A charged spring tries to turn a breaker's camshaft. This latch stops a roller on its cam until a release shaft lets go. Places are (rearward, up) from the latch's axle, in mm.

- Axle: needle bearing, 26 outside, 16 long.
- Roller: 16 across, 8 wide, at (-47.5, -14.3). It pushes with 430 N, rearward and 37 degrees upward, on a line that passes 17 from the axle.
- Release shaft: at (15, 113). The front edge of its plate, at (7.1, 111.4), holds the latch; a 12 degree turn lifts that edge. It must not drop back while the latch is out.
- Released, the latch may turn 6.5 degrees, up to a 13 mm collar at (-40, 10.2).
- Unloaded, it rests against the rear of an 8 mm rod at (-13, 87.5). Its return spring needs a 5 mm stud at (0, 71).
- 10,000 operations indoors; 1,200 made a year.

Roller and release shaft lie on different sides of the axle, so the latch is an angle lever: a short nose forward and a long tail up. The tail makes the release light: 430 x 17 / 108 = 68 N at the catch.

The nose meets the roller with a flat face square to the push. It reaches 2.5 mm past the point of contact. In 6.5 degrees it moves about 4.4 mm across the roller, which is then free. The nose's upper flank lands on the collar and ends the swing.

The tail's tip laps the plate's edge by 1 mm. Forward of the tip runs a land, long enough for 7.2 degrees. With the latch thrown out, it still lies under the plate and keeps the shaft from dropping back. A flat on the tail's front meets the rest rod.

The latch is laser-cut, 8 mm thick like the roller is wide, from 16MnCr5. It is case-hardened, because roller, plate and stops all bear on its edges. Laser and hardening can't hold the bearing's press fit, so the bore is then ground to 25.98 mm, and the faces for roller, plate and rest rod are ground too.

CAD program (CadQuery, mm):

```python
"""Closing latch. Its nose stops the cam's roller, and its tail rests on the front edge of the release shaft's plate. Thrown out, it stops on the collar, its land still under the plate."""

import math
import cadquery as cq


def polar(radius, angle):
    return cq.Vector(radius * math.cos(math.radians(angle)), radius * math.sin(math.radians(angle)))


def heading(way):
    return math.degrees(math.atan2(way.y, way.x))


def turned(spot, angle):
    return polar(spot.Length, heading(spot) + angle)


RUN = 0.05
HARD_PRESS = 0.02  # interference in a thin, hardened eye
STOP_D = 8
STOP_COLLAR_D = 13
CAM = cq.Vector(69, 149)
STOP_ANGLE = 73
STOP_ROLLER_R = 8
PAWL_TAIL = 47.6
STOP_ROLLER = CAM + polar(29, STOP_ANGLE)
KNOCK_OFF = CAM + polar(PAWL_TAIL + 7, STOP_ANGLE)
AXLE = cq.Vector(125, 191)
LATCH_T = 8
LATCH_BEARING_D = 26
LATCH_HUB_R = 19
LATCH_BORE = LATCH_BEARING_D - HARD_PRESS
CLOSING_FACE = 37
LATCH_STOP, REST_TURN = cq.Vector(112, 278.5), 0.15  # unloaded, the latch falls back so far onto the rest rod, 0.45 off its catch
CLOSING_SWING = 6.5
CLOSING_SHAFT = cq.Vector(140, 304)
RELEASE_D = 16
RELEASE_TURN = 12
PADDLE_T = 3
PADDLE_SEAT = 2
CATCH_PLAY = 0.15


class Release:
    """A release shaft and its paddle: a catch plate on top of the shaft (side 1) or under it."""

    def __init__(self, at, side, land_turn):
        self.at = at
        self.side = side
        self.land_turn = land_turn

    @property
    def turn(self):
        """At rest. Released, the plate lies along the path of the latch's tip."""
        return heading(self.at - AXLE) - 90 + RELEASE_TURN


CLOSING = Release(CLOSING_SHAFT, side=-1, land_turn=CLOSING_SWING + 0.7)
CLOSING_STUD = cq.Vector(125, 262)


def latch_tip(release):
    """From the axle: the root and the edge of the face that lies on the paddle's catch, and the end of the land that passes it.
    The face is square to the radius through the catch's corner, so that the shaft lets go without pushing the loaded latch back."""
    r, lap = RELEASE_D / 2, PADDLE_T - PADDLE_SEAT
    tip, root = [
        release.at - AXLE + turned(cq.Vector(r + CATCH_PLAY + (lap - up) * lap / r, up), release.turn) * release.side
        for up in (0, 7)
    ]
    return root, tip, turned(tip, -release.side * release.land_turn)


def rest_face(way, turn):
    """From the axle: the ends of the ground face that looks that way, and meets the latch stop when the latch has turned so far."""
    touch = LATCH_STOP - AXLE - polar(STOP_D / 2, way)
    return [turned(touch + polar(along, way + 90), -turn) for along in (-4, 4)]


CLOSING_REST = rest_face(180, REST_TURN)

touch, way = STOP_ROLLER + polar(STOP_ROLLER_R, CLOSING_FACE) - AXLE, heading(KNOCK_OFF - AXLE)
stop = [
    turned(KNOCK_OFF - AXLE + polar(STOP_COLLAR_D / 2 + RUN, way + 90) + polar(along, way), CLOSING_SWING)
    for along in (-10, 2)
]
nose = [
    cq.Vector(-11, 7),
    *stop,
    touch + polar(6, CLOSING_FACE + 90),
    touch + polar(2.5, CLOSING_FACE - 90),
    cq.Vector(-24, -11),
    cq.Vector(0, -12),
]

hub = cq.Workplane("XY").circle(LATCH_HUB_R).extrude(LATCH_T)
bore = cq.Workplane("XY").circle(LATCH_BORE / 2).extrude(LATCH_T)
stud_hole = cq.Workplane("XY").pushPoints([(CLOSING_STUD - AXLE).toTuple()]).circle(5 / 2).extrude(LATCH_T)

result = (
    cq.Workplane("XY")
    .polyline([*nose, cq.Vector(11, 0), *latch_tip(CLOSING), *CLOSING_REST])
    .close()
    .extrude(LATCH_T)
    .union(hub)
    .cut(bore)
    .cut(stud_hole)
)
```
